Design the sheet that is stacked into a 30 mm long motor core; we use 175,200 a year. The stack is bonded on a 95.94 mm seat, with a 3 mm round key centred on a 96 mm circle. Around it turn 42 magnets whose inner faces lie on a 131 mm diameter, at up to 3,400 rpm, each pole carrying about 0.2 mWb.

There are 36 coils, one to a tooth. Each has up to nine turns against the tooth and three over them, in wire 1.3 mm thick over its enamel, laid in through the slot's mouth. Slots get an epoxy coat of 0.2 to 0.3 mm first.

With 21 pole pairs at 3,400 rpm the flux alternates at 1,190 Hz, so the sheet is 0.2 mm NO20 silicon steel. Varnish on both faces insulates the sheets and bonds them when baked. The yearly number pays for a progressive die, which cuts the slots in two stages, even ones first.

The outside is 130 mm, for a 0.5 mm air gap. Steel fills 29.2 mm of the stack, so a 4 mm tooth carrying 0.2 mWb works at 1.7 T. The yoke takes half a pole's flux: 0.1 mWb through 2.8 × 29.2 mm is 1.2 T. Shoes 8 mm wide gather the flux and leave a mouth of 3.1 mm at its narrowest, still 2.5 mm under the thickest coat, so the wire passes.

The bore is 96 mm, giving the adhesive 0.03 mm. The key's notch lies under a tooth, where it takes least from the yoke.

The part in CadQuery (millimetres):

```python
"""Lamination."""

from math import cos, radians, sin, sqrt
import cadquery as cq

SLOTS = 36
CORE_D = 130
CORE_BORE = 96
SHEET_T = 0.2
YOKE_R, TOOTH_W, SHOE_R, SHOE_W, SLOT_CORNER = 50.8, 4, 63.65, 8, 0.3
KEY_D = 3
KEY_ANGLE = 180
BOND = 0.03


def polar(r, angle):
    return r * cos(radians(angle)), r * sin(radians(angle))


def slot_corners():
    """One side of a stator slot about the x axis, from its floor out past the shoe."""
    side, shoe = TOOTH_W / 2, SHOE_W / 2
    beside_tooth = [(sqrt(YOKE_R ** 2 - side ** 2), side), (SHOE_R, side), (SHOE_R, shoe), (CORE_D / 2 + 1, shoe)]
    c, s = polar(1, -180 / SLOTS)
    return [(x * c - y * s, x * s + y * c) for x, y in beside_tooth]


corners = slot_corners()
slot = (
    cq.Workplane("XY")
    .polyline(corners + [(x, -y) for x, y in reversed(corners)])
    .close()
    .extrude(SHEET_T)
    .edges("|Z")
    .filter(lambda e: abs(e.Center().y) > abs(corners[0][1]) - 0.01)
    .fillet(SLOT_CORNER)
)
slots = (
    cq.Workplane("XY")
    .polarArray(0, 180 / SLOTS, 360, SLOTS)
    .eachpoint(lambda loc: slot.val().moved(loc))
)

sheet = (
    cq.Workplane("XY")
    .circle(CORE_D / 2)
    .circle(CORE_BORE / 2)
    .extrude(SHEET_T)
    .cut(slots)
    .pushPoints([polar(CORE_BORE / 2, KEY_ANGLE)])
    .circle(KEY_D / 2 + BOND)
    .cutBlind(SHEET_T)
)

result = sheet
```
